An operator works beside a machine that separates screws and blows them through a hose. It may make no more than 75 dB(A) at 1 m. This piece quiets the painted steel guard in front of the separator, from inside.

1. Face to be covered: flat over 500 mm between two rolled corners, and 168 mm high between the guard's floor and top.
2. An 8 mm hole in that face must stay open. It lies 175 mm right of the middle and 30.5 mm above the floor.
3. A safety switch's tag hangs from the guard's top, 24.8 mm behind the face. Two hexagon spacers, 10 mm across flats, stand out from the cabinet and end 17.5 mm behind the face. They are 238.5 mm to either side of the middle and 161.5 mm above the floor.
4. Nothing may show or stand out on the front.
5. It carries no load, but the guard is taken off and put down by hand.
6. Dry indoor air. One a machine, 150 a year.

Bare sheet throws the noise back, so the largest flat face of the guard gets a layer that absorbs it. Self-adhesive foam sheet, cut to shape, needs no holes or screws in the front.

The piece is 490 x 155 mm. That leaves 5 mm at each end before the rolled corners, where a flat sheet would lift off, and 6.5 mm above and below, so it can be stuck on without trimming.

At 15 mm thick it stays 9.8 mm clear of the switch's tag, but only 2.5 mm clear of the two spacers, whose ends face its upper corners. Foam 20 mm thick would press on them. The hole through it is 16 mm across, twice the one in the steel, so the foam may sit up to 4 mm out of place and still leave that hole open. The corners have a radius of 5 mm.

Whether the machine then keeps to 75 dB(A) has to be measured.

CAD program (build123d, mm):

```python
"""Guard lining, with its glued side on y = 0 and its lower edge on z = 0, which lies 6.5 above the guard's floor.
GUARD_Z, the guard's lower and upper edge, and the height in GUARD_HOLE are counted from the ground."""

from build123d import *

REAR = (0, 1, 0)
HERE = Location()
CUT = Mode.SUBTRACT
LINING_T = 15
LINING_H = 305
LINING_GAP = 8
GUARD_LINING_W = 490
GUARD_Z = (510, 681)
GUARD_HOLE_D = 8
GUARD_HOLE = (175, 542)


def facing(at, way):
    """The place at a point whose z axis points along way."""
    return Plane(origin=at, z_dir=way).location


def barrel(d, z0, z1, *places, mode=Mode.ADD):
    """A cylinder from z0 to z1 on the z axis of each place."""
    with Locations(*[place * Pos(0, 0, (z0 + z1) / 2) for place in places or [HERE]]):
        Cylinder(d / 2, abs(z1 - z0), mode=mode)


def bore(d, z0, z1, *places):
    barrel(d, z0, z1, *places, mode=CUT)


def outline(points):
    """A sketch through (u, v) or (u, v, corner radius)."""
    with BuildSketch() as sketch:
        Polygon(*[p[:2] for p in points], align=None)
        for u, v, radius in (p for p in points if len(p) == 3):
            fillet(sketch.vertices().sort_by_distance((u, v, 0))[0], radius)
    return sketch.sketch


def prism(axis, points, start, end, mode=Mode.ADD, place=HERE):
    """An outline drawn out along X (points are y, z), Y (x, z) or Z (x, y)."""
    plane, sign = {"X": (Plane.YZ, 1), "Y": (Plane.XZ, -1), "Z": (Plane.XY, 1)}[axis]
    plane = Plane(place * plane.offset(sign * start).location)
    extrude(plane * outline(points), amount=sign * (end - start), dir=plane.z_dir, mode=mode)


def rounded(u0, u1, v0, v1, radius):
    return [(u0, v0, radius), (u1, v0, radius), (u1, v1, radius), (u0, v1, radius)]


def lining(x0, x1, height=LINING_H):
    prism("Y", rounded(x0, x1, 0, height, 5), 0, LINING_T)


(low, high), (x, z) = GUARD_Z, GUARD_HOLE
with BuildPart() as part:
    lining(-GUARD_LINING_W / 2, GUARD_LINING_W / 2, high - low - 2 * LINING_GAP)
    bore(2 * GUARD_HOLE_D, 0, LINING_T, facing((x, 0, z - low - LINING_GAP), REAR))

result = part.part
```
